This is the first gear on a small toy motor, and it has to stay on without glue or a key. The motor's front face is the datum.

The steel shaft is 2 mm thick, knurled at its end, and stands out 9.5 mm. A bearing nose fills the first 1.6 mm. The pinion drives a PA6 crown gear of 27 teeth, module 0.5, whose teeth lie 5.65 to 6.55 mm from the datum, with their tips 2 mm and their roots 3 mm from the shaft's axis; the speed must fall by 3. The crown's own hub begins 10.5 mm from the datum, and the pinion must not come near it.

The motor turns at 6,000 rpm free and gives 2.6 mN m stalled. It should run quietly, with grease put in once. Volume: 30,000 a year.

A third of 27 teeth is 9, and with so few the root is the worry. At module 0.5 an unshifted 9-tooth gear has a root radius of 1.63 mm, which leaves only 0.65 mm of wall round the shaft, and its teeth are undercut. A profile shift of 0.35 raises the root to 1.8 mm and the wall to 0.83 mm. I shorten the addendum to 0.9 of the module, since shifted teeth run to a point.

The bore is 1.95 mm, a press of 0.05 mm on the knurled shaft. A 0.3 mm chamfer at one end leads it on. At 4.5 mm long it grips well, but its place on the shaft matters: pushed home to the bearing nose it would end at 6.1 mm, and cover only half of the crown's narrow band of teeth. So it is pressed on until its near end is 4 mm from the datum. It then reaches to 8.5 mm, covers the band with 1.65 mm to spare at one end and 1.95 mm at the other, and stays 2 mm short of the crown's hub.

Moulded acetal suits the speed, and slides well on the PA6 crown. At stall the tooth force is only 2.6 mN m / 2.25 mm = 1.2 N.

The model, in build123d:

```python
"""Motor pinion. z = 0 is its chamfered end, which faces the motor, 4 mm from the motor's front face; z points away from the motor."""

from math import acos, cos, pi, radians, sin, tan
from build123d import *

MODULE, PRESSURE_ANGLE, BACKLASH = 0.5, 20, 0.06
MOTOR_TEETH = 9
FIRST_SHIFT = 0.35
FIRST_ADDENDUM = 0.9
MOTOR_PINION_L = 4.5
MOTOR_PINION_BORE = 1.95
SIDES = (-1, 1)


def teeth_outline(teeth, shift=0.0, turn=0.0, module=MODULE, addendum=1, backlash=BACKLASH):
    """An involute wheel with a tooth at the angle turn."""
    angle, pitch_r = radians(PRESSURE_ANGLE), module * teeth / 2
    base, tip, root = pitch_r * cos(angle), pitch_r + module * (addendum + shift), pitch_r - module * (1.25 - shift)
    low = max(base, root)

    def flank(k, r, side):
        roll = acos(min(base / r, 1))
        half = (pi / 2 + 2 * shift * tan(angle) - backlash / module) / teeth + tan(angle) - angle - tan(roll) + roll
        a = radians(turn) + 2 * pi * k / teeth + side * half
        return r * cos(a), r * sin(a)

    edges = []
    for k in range(teeth):
        for side in SIDES:
            edges.append(Edge.make_three_point_arc(flank(k, low, side), flank(k, (low + tip) / 2, side), flank(k, tip, side)))
            if low > root:
                edges.append(Edge.make_line(flank(k, root, side), flank(k, low, side)))
        edges += [Edge.make_line(flank(k, tip, -1), flank(k, tip, 1)), Edge.make_line(flank(k, root, 1), flank(k + 1, root, -1))]
    with BuildSketch() as wheel:
        make_face(edges)
    return wheel.sketch


with BuildPart() as part:
    extrude(teeth_outline(MOTOR_TEETH, FIRST_SHIFT, addendum=FIRST_ADDENDUM), amount=MOTOR_PINION_L)
    with Locations((0, 0, MOTOR_PINION_L)):
        Hole(MOTOR_PINION_BORE / 2)
    chamfer(part.faces().sort_by(Axis.Z)[0].inner_wires()[0].edges(), 0.3)

result = part.part
```
